This block stays on a painting arm and carries five hoses, so that the spray gun on top can be lifted off. Positions are from 1.1 mm behind the middle of the gun's front joint edge, x rearward, y sideways. The gun has 4 mm air ways at x 21.2, y 0 and ±13.5; 3.5 mm paint ways at x 13.5, y ±5; M5 threads 10 mm deep at x 13.8, y ±14.5; and 3.1 mm dowel holes, 5 deep, at x 6, y ±11. The gun is anodised, and its O-rings need a flat face. A vent in its underside, from x 32.4 on, must stay open.

The arm offers an 8 mm rod along y with 3 mm cross keys; the load about it is 1.1 N m. Hoses arrive from behind on R1/8 fittings, with solvent paint and air at up to 7 bar. The air fittings are round, 11.8 mm across and driven through their bores; the paint fittings are hexagons, 13.4 mm across corners. The gun's flat underside reaches back over them. An earth lead needs a place. Height is limited to 36 mm and width to 60. We need 1,500 a year.

Five ports and a rod in a small block call for straight drillings, so I mill it from 6061 and anodise it, except where static must pass. It is 30 long, which leaves the gun's vent open, 46 wide and 28 high.

Three air ports sit 15 mm apart above two paint ports 21 mm apart, which leaves at least 2 mm between fittings. Air drops straight from the joint into its ports. The paint ways lean 8 degrees outward, from ±5 at the joint to ±7.9 at the foot, where short drillings meet the ports.

The rod bore is 8.2 mm, 5.6 behind the front face, with 3.2 mm key slots and two M6 set screws from below. The gun's screws also come from below, with sunk heads; 30 mm screws reach 7.5 mm into the gun. An M5 hole in front takes the earth lead, and the gun's static reaches it through the gun screws. Anodised all over, the block insulates at both places, which is a fire risk beside solvent paint, so I have the M5 thread and the two 9 mm screw head seats masked with plugs, and they stay bare metal. The gun is anodised too: I ask its designer to keep its two M5 threads bare over their full 10 mm, and likewise the M10 x 1 thread that holds its nozzle, as film there cuts the same path. Meter the path from the gun's nozzle to the earth lead before spraying. The thinnest wall is 0.9 mm, between paint drillings and screw heads; above the air ports it is 1.7, so fittings mustn't be forced.

CAD program (build123d, mm):

```python
"""Manifold. Origin in the middle of its lower front edge, 28 mm below the point that the gun's positions are given from; x rearward, z up."""

import math
from collections import namedtuple
from build123d import *

Drilling = namedtuple("Drilling", "at along d depth tap tapped pitch point sink", defaults=(0, 0, 0, 140, 0))
UP, DOWN, AFT, FORE = (0, 0, 1), (0, 0, -1), (1, 0, 0), (-1, 0, 0)
SIDES = (-1, 1)


def tan(degrees):
    return math.tan(math.radians(degrees))


def sin(degrees):
    return math.sin(math.radians(degrees))


def cos(degrees):
    return math.cos(math.radians(degrees))


def cone(d, angle, small=0):
    """Length of a cone of that included angle, from diameter d down to small."""
    return (d - small) / 2 / tan(angle / 2)


EDGE = 0.3  # broken edge
MANIFOLD_L, MANIFOLD_W, MANIFOLD_H = 30, 46, 28
BEVEL_TOP, BEVEL_BOTTOM, BEVEL_END = 1.6, 3, 0.4
ROD_D, ROD_X, ROD_Z = 8.2, 5.6, 14.2  # for the machine's 8 mm mounting rod
KEY_W, KEY_DEPTH = 3.2, 3  # takes the rod's 3 mm cross key
EARTH_Z = 4.8
PORT_D, PORT_PITCH, PORT_DRILL = 9.73, 0.907, 8.8  # G1/8 (Rp1/8), for fittings with an R1/8 taper thread
PORT_TAPPED, PORT_DEPTH = 8.8, 10.2  # full thread for the longest R1/8 stud of ISO 7-1 (7.4), then the tap's lead and room under it
AIR_PORT_Y, AIR_PORT_Z = 15, 21.4
PAINT_PORT_Y, PAINT_PORT_Z = 10.5, 7.2
ROD_SCREW_Y = 8.5
AIR_D, AIR_X, AIR_Y = 4, 21.2, 13.5  # fan air at -y, pilot air in the middle, atomising air at +y
PAINT_D, PAINT_X, PAINT_Y, PAINT_LEAN = 3.5, 13.5, 5, 8  # paint in at -y, return at +y
SCREW_X = 13.8
SCREW_Y = 14.5
SCREW_CLEAR, SCREW_HEAD_BORE, SCREW_SUNK = 5.5, 9, 5.5
DOWEL_D = 3
DOWEL_X = 6
DOWEL_Y = 11
DOWEL_IN = 6
AIR_WAYS = [(AIR_X, y) for y in (-AIR_Y, 0, AIR_Y)]
GUN_SCREWS = [(SCREW_X, s * SCREW_Y) for s in SIDES]
DOWELS = [(DOWEL_X, s * DOWEL_Y) for s in SIDES]
AIR_PORTS = [(y, AIR_PORT_Z) for y in (-AIR_PORT_Y, 0, AIR_PORT_Y)]
PAINT_PORTS = [(s * PAINT_PORT_Y, PAINT_PORT_Z) for s in SIDES]
PAINT_DROP = MANIFOLD_H - PAINT_PORT_Z
PAINT_FOOT_Y = PAINT_Y + PAINT_DROP * tan(PAINT_LEAN)
START = 0.5  # a slanted drill starts so far off the face
ROD_BORE = Drilling((ROD_X, -MANIFOLD_W / 2, ROD_Z), (0, 1, 0), ROD_D, MANIFOLD_W)
ROD_MOUTHS = [Drilling((ROD_X, s * MANIFOLD_W / 2, ROD_Z), (0, -s, 0), ROD_D, 1, sink=BEVEL_END) for s in SIDES]
EARTH_HOLE = Drilling((0, 0, EARTH_Z), AFT, 4.2, 12, 5, 9, 0.8, sink=BEVEL_END)  # M5, for the earth lead; masked from anodising
PORTS = [Drilling((MANIFOLD_L, y, z), FORE, PORT_DRILL, PORT_DEPTH, PORT_D, PORT_TAPPED, PORT_PITCH, 180, EDGE) for y, z in AIR_PORTS + PAINT_PORTS]
PAINT_LINKS = [Drilling((MANIFOLD_L - PORT_DEPTH, s * PAINT_FOOT_Y, PAINT_PORT_Z), FORE, PAINT_D, MANIFOLD_L - PORT_DEPTH - PAINT_X + 1) for s in SIDES]
AIR_DROPS = [Drilling((x, y, MANIFOLD_H), DOWN, AIR_D, MANIFOLD_H - AIR_PORT_Z + 2) for x, y in AIR_WAYS]
PAINT_DROPS = [Drilling((PAINT_X, s * (PAINT_Y - START * sin(PAINT_LEAN)), MANIFOLD_H + START * cos(PAINT_LEAN)), (0, s * sin(PAINT_LEAN), -cos(PAINT_LEAN)), PAINT_D, 22) for s in SIDES]
DOWEL_SEATS = [Drilling((x, y, MANIFOLD_H), DOWN, DOWEL_D - 0.02, DOWEL_IN + 0.5, sink=EDGE) for x, y in DOWELS]
SCREW_HOLES = [Drilling((x, y, 0), UP, SCREW_CLEAR, MANIFOLD_H) for x, y in GUN_SCREWS]
SCREW_HEADS = [Drilling((x, y, 0), UP, SCREW_HEAD_BORE, SCREW_SUNK, point=180) for x, y in GUN_SCREWS]  # seats masked from anodising, to earth the gun
ROD_SCREW_HOLES = [Drilling((ROD_X, s * ROD_SCREW_Y, 0), UP, 5, ROD_Z + 0.5, 6, ROD_Z - 1.2, 1, sink=EDGE) for s in SIDES]


def drilled(holes):
    """What drills and taps take out."""
    rooms = []
    for h in holes:
        r = (h.tap or h.d) / 2
        mouth = [(r + h.sink, 0), (r, h.sink)] if h.sink else [(r, 0)]
        threaded = [(r, h.tapped), (h.d / 2, h.tapped)] if h.tap else []
        wall = [(h.d / 2, h.depth)] if h.depth > h.tapped else []
        with BuildPart() as room:
            with BuildSketch(Plane.XZ):
                with BuildLine():
                    Polyline((0, 0), *mouth, *threaded, *wall, (0, h.depth + cone(h.d, h.point)), close=True)
                make_face()
            revolve(axis=Axis.Z)
        rooms.append(Plane(h.at, z_dir=h.along) * room.part)
    return rooms


with BuildPart() as manifold:
    Box(MANIFOLD_L, MANIFOLD_W, MANIFOLD_H, align=(Align.MIN, Align.CENTER, Align.MIN))
    chamfer(manifold.edges().filter_by(Axis.X).group_by(Axis.Z)[-1], BEVEL_TOP)
    chamfer(manifold.edges().filter_by(Axis.X).group_by(Axis.Z)[0], BEVEL_BOTTOM)
    ends = manifold.edges().group_by(Axis.X)
    chamfer(ends[0] + ends[-1], BEVEL_END)
    with Locations([(ROD_X, s * MANIFOLD_W / 2, MANIFOLD_H / 2) for s in SIDES]):
        Box(KEY_W, 2 * KEY_DEPTH, MANIFOLD_H, mode=Mode.SUBTRACT)
    for holes in ([ROD_BORE, EARTH_HOLE], ROD_MOUTHS, PORTS, PAINT_LINKS, AIR_DROPS, PAINT_DROPS, DOWEL_SEATS, SCREW_HOLES, SCREW_HEADS, ROD_SCREW_HOLES):
        add(drilled(holes), mode=Mode.SUBTRACT)

result = manifold.part
```
